A rubber suction cup is held by its neck, which is stretched over a barbed metal spigot. Under a pull the neck tends to spread and slip off. This ring goes round the neck to prevent that.

Heights are from the cup's shoulder, where the ring rests.

- Neck: 10.5 mm across, with a bead of 11.1 mm from 0.65 to 0.9, tapering to 9.4 mm at 1.6.
- Metal adapter above: flat face at 2.2, with a centring pilot of 10.4 mm reaching down to 1.6.
- Spigot inside the neck: 5.2 mm across, with its barb below the ring. On the flat cup the barb is 7 mm across and its upper edge lies 1 mm under the shoulder; on the bellows cup, 7.2 mm and 3.1 mm.
- The cup is pushed up into the ring by hand and must click home. It is pulled out again at each cup change, while the ring is held up against the adapter.
- The ring must not be able to go on the wrong way up.
- Outside diameter: at most 14 mm.
- The cup carries 12 N in work. Work that sticks may pull with up to about 68 N, with oil on the rubber.

Two go into each pair of grippers, 40,000 a year.

Its job is to stay round while rubber pushes outward, so it is metal: nickel-plated brass, turned and parted from tube.

The 10.5 mm bore matches the neck without play, so the neck has almost no room to spread. Inside, a groove 11.5 mm across and 1 mm wide receives the bead with 0.2 mm of room a side. The bead has to squeeze by only 0.3 mm a side to get there, and chamfers of 0.3 mm at the mouths start it gently.

The groove lies at mid-height and both ends are alike, so either way up is right.

The height of 2.2 mm fills the space between shoulder and adapter. The outside is 13.5 mm, which leaves 1 mm of brass behind the groove. The same bore slides over the adapter's 10.4 mm pilot, which keeps the ring central while a cup is changed.

The ring is not fixed to the adapter. Under a pull in work, the bead draws it down with the neck until it reaches the barb. There, on the bellows cup, 2.65 mm of rubber would have to pass through a gap of 1.65 mm. That resists the pull, but it does not prove a hold of 68 N with oil on the rubber. Pull an oiled bellows cup to 68 N on its spigot before the ring goes into production.

CAD program (CadQuery, mm):

```python
"""Lock ring. Origin on its underside; the same either way up."""

import cadquery as cq

RING_D, RING_H, RING_CHAMFER = 13.5, 2.2, 0.15
RING_BORE, RING_MOUTH, RING_GROOVE_D, RING_GROOVE_W = 10.5, 0.3, 11.5, 1

ring = (
    cq.Workplane("XY")
    .circle(RING_D / 2)
    .extrude(RING_H)
    .faces("<Z or >Z")
    .chamfer(RING_CHAMFER)
)
bore = cq.Workplane("XY").circle(RING_BORE / 2).extrude(RING_H)
# the bore widens to a mouth at either end
mouth = (
    cq.Workplane("XY")
    .circle(RING_BORE / 2 + RING_MOUTH)
    .workplane(offset=RING_MOUTH)
    .circle(RING_BORE / 2)
    .loft(combine=True)
)
# groove for the bead on the cup's neck
groove = (
    cq.Workplane("XY", origin=(0, 0, RING_H / 2))
    .cylinder(RING_GROOVE_W, RING_GROOVE_D / 2)
)

result = (
    ring.cut(bore)
    .cut(mouth)
    .cut(mouth.mirror("XY", (0, 0, RING_H / 2)))
    .cut(groove)
)
```
